- Roof of a quadcopter's electronics cage; it protects two circuit boards when the craft lands upside down.
- Datum: the middle of the four posts that carry it; y forward.
- Posts: 5 mm across, at (±14, ±25.25), each with an M3 screw from above.
- A tilting camera mount swings close in front: nothing beyond y 30.
- Camera wires, 0.8 mm thick, loop against the underside and leave past the front edge. They move whenever the tilt is set.
- An alternative place for an SMA antenna socket (1/4-36 thread, 6.5 mm hole) is wanted on the centre line at y -24.25.
- It sits at the top of the craft, so every gram counts.
- Dust, dew, crashes on grass.
- Yearly need: 300.

Four posts already carry the load at the corners, so the roof can be thin: 1.5 mm aluminium 7075-T6, laser-cut.

It measures 36 x 58.5 mm. That leaves 4 mm from each post's centre to the edge, and ends the plate at y 29.25, just inside the limit set by the camera mount. The corners have a 4 mm radius.

A 20 mm round window and six triangles lighten it. The webs between them run diagonally, so the plate still resists being pushed out of square. The rear triangle stays 2.25 mm clear of the antenna hole.

Laser-cut edges would wear through the moving camera wires. The plate is therefore tumbled until its edges are safe, and then anodised.

CAD program (CadQuery, mm):

```python
"""Top plate. Origin: the antenna hole's centre, on the underside; the middle of the four posts lies at y 24.25."""

import cadquery as cq

M3_CLEAR = 3.2
TOP_T = 1.5
CORNER_R = 4
POST_X, POST_FRONT, POST_REAR = 14, 49.5, -1
STACK_Y = 26
TOP_HALF = 18
TOP_WINDOW = 20
TOP_END_WINDOW = [(-9.5, 20.5), (0, 12.6), (9.5, 20.5)]  # from the round window's centre
TOP_SIDE_WINDOW = [(11, 5.6), (11, 19), (3.4, 12.4)]
TOP_WINDOW_R = 0.6
SMA_HOLE = 6.5  # SMA bulkhead, 1/4-36
POSTS_FRONT = [(side * POST_X, POST_FRONT) for side in (1, -1)]
POSTS_REAR = [(side * POST_X, POST_REAR) for side in (1, -1)]

plate = (
    cq.Workplane("XY")
    .center(0, (POST_FRONT + POST_REAR) / 2)
    .rect(2 * TOP_HALF, POST_FRONT - POST_REAR + 2 * CORNER_R)
    .extrude(TOP_T)
    .edges("|Z")
    .fillet(CORNER_R)
    .faces(">Z")
    .workplane(origin=(0, 0, 0))
    .pushPoints(POSTS_FRONT + POSTS_REAR)
    .hole(M3_CLEAR)
    .faces(">Z")
    .workplane(origin=(0, 0, 0))
    .pushPoints([(0, POST_REAR + 1)])
    .hole(SMA_HOLE)
    .faces(">Z")
    .workplane(origin=(0, 0, 0))
    .pushPoints([(0, STACK_Y)])
    .hole(TOP_WINDOW)
)

for end in (1, -1):
    for window, side in ((TOP_END_WINDOW, 1), (TOP_SIDE_WINDOW, 1), (TOP_SIDE_WINDOW, -1)):
        triangle = (
            cq.Workplane("XY", origin=(0, STACK_Y, 0))
            .polyline([(side * x, end * y) for x, y in window])
            .close()
            .extrude(TOP_T)
            .edges("|Z")
            .fillet(TOP_WINDOW_R)
        )
        plate = plate.cut(triangle)

result = plate
```
